Leads drop through a panel on a moving robot arm and must be tied below it, yet stay free to twist. Datum: centre of the cable hole, on the panel's underside.

- Cable hole Ø30; the bundle is up to Ø26.
- Two M3 screws come down through the panel at (−20, ±18) and take nuts, 5.5 mm across flats, under this part.
- A steel wall stands behind, at x −31 near the panel and slightly further back below.
- The leads need at least 50 mm of free length before the tie; a motor begins 108 mm down.
- The tie is 4.8 mm wide and must not slip along.
- The harness tugs with about 10 N.
- No edge may chafe a lead. 800 a year.

This is a strip with one bend: a bar under the two screws and a leg hanging from it. I laser-cut it from 1.5 mm stainless 304 and tumble it, so that no burr meets a lead.

The leg's face stands at x −25.8. That is 12.8 mm behind the bundle, so the leads can twist and spread without rubbing, and its back still clears the steel wall. It is 24 mm wide, which fits between the two nuts with almost 3 mm each side. The tie sits 58 mm down, where 10 N bends the leg with 580 N mm, about 64 MPa at the bend.

Two notches, 7 mm high, narrow the leg to 8 mm there. The tie lies in them and can slide neither up nor off the end. The leg stops at 66 mm, well above the motor. The bar's inner edge stays 1 mm outside the cable hole.

The model, in OpenSCAD:

```openscad
// Harness hanger. Hangs under the user panel and stands back from the leads, which twist freely down to the tie in its notches.

$fn = 96;

LOOSE_3 = 3.8;  // screw holes that are laser-cut or moulded
SHEET_T = 1.5;
SHEET_R = 1.5;
BLOCK_SCREWS = [40, 36];
TIE_FINGER = 8;
TIE_BAR = [8, 44];
// holds the harness well below the panel
HANGER_X = -25.8;
HANGER_L = 66;
HANGER_W = 24;
HANGER_TIE_Z = -58;
HANGER_NOTCH = 7;

TIE_HOLES = [for (side = [-1, 1]) [-BLOCK_SCREWS[0] / 2, side * BLOCK_SCREWS[1] / 2]];

root = TIE_HOLES[0][0];
back = HANGER_X - SHEET_T;

function arc(centre, r, from, to, steps = 24) =
    [for (i = [0:steps]) let (a = from + (to - from) * i / steps) centre + r * [cos(a), sin(a)]];

module tie_bar() {
    difference() {
        translate([root, 0])
            offset(r = SHEET_R) offset(delta = -SHEET_R)
                square(TIE_BAR, center = true);
        for (p = TIE_HOLES)
            translate(p) circle(d = LOOSE_3);
    }
}

module leg() {
    bend = [HANGER_X + SHEET_R, -SHEET_T - SHEET_R];
    polygon(concat(
        [[root, 0]],
        arc(bend, SHEET_R + SHEET_T, 90, 180),
        [[back, -HANGER_L], [HANGER_X, -HANGER_L]],
        arc(bend, SHEET_R, 180, 90),
        [[root, -SHEET_T]]
    ));
}

module hanger() {
    difference() {
        union() {
            translate([0, 0, -SHEET_T])
                linear_extrude(SHEET_T) tie_bar();
            rotate([90, 0, 0])
                linear_extrude(HANGER_W, center = true) leg();
        }
        for (side = [-1, 1])
            translate([HANGER_X, side * (TIE_FINGER + HANGER_W) / 2, HANGER_TIE_Z])
                cube([4 * SHEET_T, HANGER_W, HANGER_NOTCH], center = true);
    }
}

hanger();
```
